This part carries a spinning laser scanner and its motor under a robot's roof. Datum: the spin axis; z = 0 where the roof's screw posts end, up positive.

- Posts for 2.9 mm screws: radius 47 at 35°, 125° and 325°; radius 71 at 208°.
- Bearing 25 × 37 × 7 mm, underside at z 1.2; its outer ring turns.
- Inside it a fixed coil, 21.25 mm across and 7 high, from z 0; its wires go down at x ±9.3. Data light passes down the axis.
- Motor at radius 52, 208°, shaft up: boss 6 mm, two M2 threads 17 apart. The belt runs at z 3.4.
- Circuit board below, top face at z -5.4, screws at x -18 and 32. A sensor, 6 × 4 mm, rises from it at x 24 to z 5.9.
- Rotor skirt: radius 31.3, down to z 1.2. Fixed roof parts above the tray from z 6.5; beside it four more posts, 5 mm across, hang down to z 2.3: radius 47 at 75°, 165°, 255° and 345°.
- Up to 60 °C; 50,000 a year.

Belt, bearing and sensor only work if their distances hold, so one moulding carries them all. PC-ABS keeps its shape at 60 °C and shrinks little.

The base is a tray with a 1.8 mm floor, drawn tight round rotor and motor. Its rim rises 5.7 mm, which stiffens the floor against the belt's pull, keeps leads away from the belt, and stays 0.8 mm under the roof's parts above it. Outside, it passes the four lower posts with 4.7 mm to spare. Inside, it clears the rotor's skirt by 2.9 mm.

A hollow spigot of 24.8 mm takes the bearing's inner ring, bonded, on a shoulder at z 1.2. The belt's plane then lies within the bearing's height, so its pull hardly tips the rotor. The coil stands inside the spigot, over an 8 mm hole for the light.

The motor hangs under the floor by two screws. Two bosses below hold the circuit board, and a slot of 6.4 × 4.4 mm lets the sensor through. Four ears meet the roof's posts.

The part in FreeCAD (millimetres):

```python
"""Lidar base, about the spin axis. Here z counts from the ground under the robot: the brief's z = 0 lies at 64.3."""

import math
import FreeCAD as App
import Part
from FreeCAD import Vector

DRAFT, LEAST_DRAFT, CASE_DRAFT = 0.6, 0.55, 1
CLEAR = 3.2
SMALL_BOSS_D = 5
SMALL_PILOT = 1.75
LAND = 2.7
BOND = 0.1  # play of a bonded seat
LIDAR_BASE_Z, LIDAR_BASE_R, LIDAR_WALL_TOP = (62.5, 64.3), 36, 70
LIDAR_MOTOR_R, LIDAR_TURN, LIDAR_EAR_R, LIDAR_EAR_ANGLES = 52, 208, 47, (35, 125, 325)
BEARING_Z, BEARING_SIZE = 65.5, (25, 37, 7)  # 6805
VANE_R = 24
COIL_BOARD_Z = 57.7
THIN_BOARD_T = 1.2
COIL_LEADS = (9.3, 6)
COIL_BOARD_SCREWS = [(-18, 0), (32, 0)]
MOTOR_300 = (24.4, 12.3, 2, 8, 6, 1.2, 17, 2, 2.5)


def polar(radius, angle, about=(0, 0)):
    return about[0] + radius * math.cos(math.radians(angle)), about[1] + radius * math.sin(math.radians(angle))


def heading(a, b):
    return math.degrees(math.atan2(b[1] - a[1], b[0] - a[0]))


def slope(degrees):
    return math.tan(math.radians(degrees))


def hull(circles, z, grow=0):
    """The outline of a band drawn tight round circles (centre, radius), given counter-clockwise."""
    pairs = list(zip(circles, circles[1:] + circles[:1]))
    normals = [heading(a, b) - math.degrees(math.acos((ra - rb) / math.dist(a, b))) for (a, ra), (b, rb) in pairs]
    edges = []
    for k, ((a, ra), (b, rb)) in enumerate(pairs):
        start, turn = normals[k - 1], (normals[k] - normals[k - 1]) % 360
        arc = [Vector(*polar(ra + grow, start + turn * share, a), z) for share in (0, 0.5, 1)]
        edges.append(Part.Arc(*arc).toShape())
        edges.append(Part.LineSegment(arc[2], Vector(*polar(rb + grow, normals[k], b), z)).toShape())
    return Part.Wire(edges)


def peg(at, d, start, end, draft=0):
    """A round pin from start to end, narrowing on the way."""
    height = abs(end - start)
    base, way = Vector(*at, start), Vector(0, 0, 1 if end > start else -1)
    if not draft:
        return Part.makeCylinder(d / 2, height, base, way)
    return Part.makeCone(d / 2, d / 2 - height * slope(draft), height, base, way)


def spigot(d, root, end):
    tip_r = d / 2 - (end - root - LAND) * slope(CASE_DRAFT)
    land = Part.makeCylinder(d / 2, LAND, Vector(0, 0, root))
    taper = Part.makeCone(d / 2, tip_r, end - 0.3 - root - LAND, Vector(0, 0, root + LAND))
    tip = Part.makeCone(tip_r, d / 2 - 0.4, 0.3, Vector(0, 0, end - 0.3))
    return land.fuse([taper, tip])


def lidar_motor_at(about=(0, 0)):
    return polar(LIDAR_MOTOR_R, LIDAR_TURN, about)


def lidar_ears(about=(0, 0)):
    return [polar(LIDAR_EAR_R, angle, about) for angle in LIDAR_EAR_ANGLES] + [polar(LIDAR_MOTOR_R + 19, LIDAR_TURN, about)]


def motor_screws(motor, at, angle):
    return [polar(motor[6] / 2, angle + turn, at) for turn in (0, 180)]


def lidar_outline(z, inset=0):
    return hull([((0, 0), LIDAR_BASE_R), (lidar_motor_at(), 15)], z, -inset)


def lidar_block(start, end, inset=0):
    """The outline drawn out from start to end, narrowing on the way."""
    end_inset = inset + abs(end - start) * slope(CASE_DRAFT)
    return Part.makeLoft([lidar_outline(start, inset), lidar_outline(end, end_inset)], True, True)


def make_lidar_base():
    low, high = LIDAR_BASE_Z
    ears = []
    for at in lidar_ears():
        root = polar(math.hypot(*at) - 8, heading((0, 0), at))
        ears.append(Part.Face(hull([(root, 4), (at, 4)], low)).extrude(Vector(0, 0, high - low)))
    base = lidar_block(low, LIDAR_WALL_TOP).fuse(ears)
    base = base.cut(lidar_block(LIDAR_WALL_TOP, high, 1.7)).removeSplitter()

    bosses = [
        peg((0, 0), BEARING_SIZE[0] + 2.6, high, BEARING_Z, 3),
        spigot(BEARING_SIZE[0] - 2 * BOND, BEARING_Z, BEARING_Z + BEARING_SIZE[2] - 0.2),
    ]
    bosses += [peg(at, SMALL_BOSS_D, low, COIL_BOARD_Z + THIN_BOARD_T, DRAFT) for at in COIL_BOARD_SCREWS]
    base = base.fuse(bosses).removeSplitter()

    base = base.cut(peg((0, 0), 21.5, BEARING_Z + BEARING_SIZE[2], high, DRAFT))
    holes = [peg((0, 0), 8, low, high)]
    holes += [peg((x, 0), 1.2, low, high) for x in (COIL_LEADS[0], -COIL_LEADS[0])]
    holes += [peg(at, CLEAR, low, high) for at in lidar_ears()]
    holes += [peg(at, SMALL_PILOT, COIL_BOARD_Z, high, LEAST_DRAFT) for at in COIL_BOARD_SCREWS]
    holes.append(Part.makeBox(6.4, 4.4, high - low, Vector(VANE_R - 3.2, -2.2, low)))
    holes.append(peg(lidar_motor_at(), MOTOR_300[4] + 0.1, low, high))
    holes += [peg(at, MOTOR_300[7] + 0.3, low, high) for at in motor_screws(MOTOR_300, lidar_motor_at(), LIDAR_TURN)]
    return base.cut(holes).removeSplitter()


result = make_lidar_base()
Part.show(result)
```
